The base closes the back of a peristaltic pump head, and holds the head to the pump and the cover to itself. Users work both joints by hand, with at most 10 N from one finger. The cover must not open while the head is mounted.

Datum: shaft axis and the front of the motor plate; z forward, tube ends towards -x.

- Motor plate: recess 24 mm across and 2.8 mm deep, with screw heads out to radius 10.5, on 0.5 mm washers out to radius 11. Notches 5 mm wide at each quarter turn, with ledges at radius 17.4 whose rear faces start at z = -3.8 and are undercut 15°.
- Cover: rim at z = 2, bore radius 13.8 beyond a lead-in 1.2 mm long. Steps at radius 16.55 on each quarter turn, tops at z = 5.4. Openings 5.4 mm wide at y = ±8.75, towards -x, in ports 9.5 mm wide. A groove 7 mm wide and 1.1 mm thick crosses each opening at x = -18.5, up to z = 6.2. The cover must fit one way only.
- A roller carrier, 19 mm across and 1.2 mm thick, turns on the base round a 2.3 mm shaft.
- Loads: 14.5 N sideways, 12 N pull on the cover, 9 N on the head, 30 N push.

Quantity: 30,000 a year.

Two hand-worked joints in a 2 mm plate call for springs that last, so the base is one acetal moulding. A plain hook leg 3.9 mm long and 1.15 mm thick, bent by 0.5 mm, would strain 1.5 x 1.15 x 0.5 / 3.9² = 5.7%. Instead each of four latches rocks on two torsion bars, 0.8 mm thick and 3.5 mm long.

The rockers at ±y hook under the plate's ledges, undercut 15° to match, and have finger levers in front. Those at ±x hook over the cover's steps by 0.55 mm. Their tails lie in the plate's notches, so they cannot swing while the head is mounted. A window beside each rocker lets the mould form its hook without a slide.

A 23.9 mm spigot centres the base in the plate; it is a ring 1.1 mm thick, clear of the screw heads. In front, a second ring centres the cover with 0.05 mm a side. Ribs from it run into the cover's two openings, so the cover fits one way only.

The model, in CadQuery:

```python
"""Head base."""

from math import radians, sqrt, tan
import cadquery as cq

DRAFT = 0.7
FINE_DRAFT = 0.5
SLOPE = tan(radians(DRAFT))
DISH_D = 24
SHAFT_D = 2.3
ROLLER_D = 11.2
TUBE_D = 5
TUBE_BORE = 3
TUBE_Z = 10.3
LEG = 8.75
TUBE_FLAT = TUBE_D - TUBE_BORE
PINCH = 0.8 * TUBE_FLAT
HEAD_PLAY, HOOK_PLAY = 0.05, 0.1  # a side at spigot and ring, which are thin and give if they come out tight, and along the axis at the hooks
GIVE = 0.2  # about 15 N a roller take up these plays and bend locks, shaft and race, so the working gap is 1.6 to 1.75
RACE = SHAFT_D / 2 + ROLLER_D + PINCH - GIVE
CARRIER_D = 19
HEAD_R, BASE_T, BASE_FLOOR = 16, 2, 1.2
SPIGOT_H, SPIGOT_T = 2.2, 1.1
EYE_D = 5
PORT_X = 19.7
PORT_W = 9.5
TONGUE_X, TONGUE_T, TONGUE_W, TONGUE_Z = 18.5, 0.9, 6.8, 6
PEG, PEG_D = (-10.7, 14.7), 2
PEG_WEB = [(-14, 13.5), (-11.3, 16), (-8, 16), (-8, 13)]  # ties each peg to port and ear
RING_T, RING_Z = 0.9, 5
KEY_T = 1.2  # ribs from ring to tongues lie in the ports, so the cover fits one way only
EAR_W, EAR_R, LATCH_W = 17, 2, 4
WINDOW, WINDOW_W, WINDOW_R, BAR_T, BAR_R = 11, 2, 0.7, 0.8, 0.25
SLIT, RELIEF = 0.8, 0.1  # keep the bars clear of the ports and of the motor plate
LOCK_IN, LOCK_OUT, CATCH_IN, CATCH_OUT = 17.5, 18.65, 16.6, 17.7  # the bars are flush with the rockers' outer faces
LEVER_OUT, LEVER_T, LEVER_KNEE, LEVER_END = 19.7, 1.1, 4.4, 6.6
LEVER_RIB = 1  # stiffens the lever, and meets its stop
TAIL_OUT, TAIL_KNEE, TAIL_END = 18.8, -1.2, -3.2
HOOK, HOOK_LAND, HOOK_Z, HOOK_END = 0.6, 0.2, -3.9, -5.1  # shallow hooks on long legs twist the bars less
UNDERCUT = tan(radians(15))  # of the locks' hooks and ledges: a pull draws them shut
STEP_Z = 5.4
UP = (True, True, False)


def race(z):
    return RACE + (TUBE_Z - z) * tan(radians(FINE_DRAFT))


def drafted(d, height, angle):
    """A round feature that stands on z = 0, and narrows upward by angle."""
    return cq.Workplane(obj=cq.Solid.makeCone(d / 2, d / 2 - height * tan(radians(angle)), height))


def prism(points, width):
    """An outline in x and z, centred on y = 0."""
    return cq.Workplane("XZ").polyline(points).close().extrude(width / 2, both=True)


def pair(part, angle):
    """A part turned by angle about the axis, and another opposite."""
    axis = (0, 0, 0), (0, 0, 1)
    return part.rotate(*axis, angle).union(part.rotate(*axis, angle + 180))


def lock():
    tip, out, inner = LOCK_IN - HOOK, LOCK_OUT, LEVER_OUT - LEVER_T
    rocker = prism([(LOCK_IN, BASE_T), (LOCK_IN, HOOK_Z), (tip, HOOK_Z + HOOK * UNDERCUT), (tip, HOOK_Z - HOOK_LAND), (LOCK_IN, HOOK_END), (out - 0.1, HOOK_END), (out, 0),
                    (out, BASE_T), (LEVER_OUT, LEVER_KNEE), (LEVER_OUT - 0.05, LEVER_END), (inner, LEVER_END), (inner - 0.05, LEVER_KNEE)], LATCH_W)
    return rocker.union(prism([(LOCK_IN, BASE_T), (out, BASE_T), (inner, LEVER_END), (LOCK_IN, STEP_Z + 0.3)], LEVER_RIB))


def catch():
    tip, out, face = CATCH_IN - HOOK, CATCH_OUT, STEP_Z + HOOK_PLAY
    return prism([(CATCH_IN, 0), (CATCH_IN, face), (tip, face), (tip, face + HOOK_LAND), (CATCH_IN, LEVER_END), (out - 0.1, LEVER_END), (out, BASE_T),
                  (out, 0.2), (TAIL_OUT, TAIL_KNEE), (TAIL_OUT, TAIL_END), (LOCK_IN + 0.4, TAIL_END), (LOCK_IN, TAIL_END + 0.6), (LOCK_IN, TAIL_KNEE)], LATCH_W)


def window(inner, outer):
    """Frees a rocker and its two bars, and leaves fillets at their roots."""
    root = cq.Workplane().box(WINDOW_W, LATCH_W, BASE_T, centered=(False, True, False)).translate((inner, 0, 0))
    return (
        cq.Workplane()
        .box(WINDOW_W, WINDOW, BASE_T, centered=UP)
        .translate((outer - BAR_T - WINDOW_W / 2, 0, 0))
        .cut(root)
        .edges("|Z and >X and (not (>Y or <Y))")
        .fillet(BAR_R)
        .edges("|Z and (>Y or <Y)")
        .fillet(WINDOW_R)
    )


rockers = [(90, LOCK_OUT, window(LOCK_IN, LOCK_OUT), lock()), (0, CATCH_OUT, window(CATCH_IN, CATCH_OUT), catch())]
spigot, ring = DISH_D / 2 - HEAD_PLAY, race(BASE_T) - HEAD_PLAY

base = (
    cq.Workplane()
    .polyline(PEG_WEB)
    .close()
    .extrude(BASE_T)
    .moveTo(-PORT_X / 2, LEG)
    .rect(PORT_X, PORT_W)
    .extrude(BASE_T)
    .mirror("XZ", union=True)
    .moveTo(0, 0)
    .circle(HEAD_R)
    .extrude(BASE_T)
)
ear = cq.Workplane().box(EAR_W / 2, EAR_W, BASE_T, centered=UP).edges("|Z").fillet(EAR_R)
for angle, edge, opening, _ in rockers:
    base = base.union(pair(ear.translate((edge - EAR_W / 4, 0, 0)), angle)).cut(pair(opening, angle))
base = (
    base.moveTo(-CATCH_OUT - SLIT / 2, 0)
    .slot2D(WINDOW, SLIT, 90)  # frees the bars under the ports
    .moveTo(0, 0)
    .circle(EYE_D / 2)
    .cutBlind(BASE_T)
)
relief = cq.Workplane().box(WINDOW_W, WINDOW - 2 * WINDOW_R, RELIEF, centered=UP)
base = base.cut(pair(relief.translate((LOCK_OUT - BAR_T / 2, 0, 0)), 90))
for angle, *_, rocker in rockers:
    base = base.union(pair(rocker, angle))

# spigot, and the ring that centres the cover
for outline in (
    [(spigot, 0), (spigot - SPIGOT_T, 0), (spigot - SPIGOT_T + 0.05, -SPIGOT_H), (spigot - 0.3, -SPIGOT_H), (spigot - (SPIGOT_H - 0.4) * SLOPE, 0.4 - SPIGOT_H)],
    [(ring, BASE_T), (race(RING_Z) - HEAD_PLAY, RING_Z), (ring - RING_T, RING_Z), (ring - RING_T - 0.05, BASE_T)],
):
    base = base.union(cq.Workplane("XZ").polyline(outline).close().revolve(360, (0, 0), (0, 1)))
base = base.cut(drafted(CARRIER_D + 0.4, BASE_T - BASE_FLOOR, -20).translate((0, 0, BASE_FLOOR)))

top = cq.Workplane(origin=(0, 0, BASE_T))
legs = [(-TONGUE_X, LEG), (-TONGUE_X, -LEG)]
keys = (
    top.pushPoints(legs)
    .rect(TONGUE_X - sqrt((ring - RING_T / 2) ** 2 - LEG**2), KEY_T, centered=(False, True))
    .extrude(RING_Z - BASE_T - 0.5, taper=DRAFT)
)
base = base.union(keys)
tongues = top.pushPoints(legs).rect(TONGUE_T, TONGUE_W).extrude(TONGUE_Z - BASE_T, taper=DRAFT)
base = base.union(tongues)
for y in (PEG[1], -PEG[1]):
    base = base.union(drafted(PEG_D, TONGUE_Z - BASE_T, 1).translate((PEG[0], y, BASE_T)))
base = base.edges("%CIRCLE").edges(">Z").fillet(0.7)

result = base
```
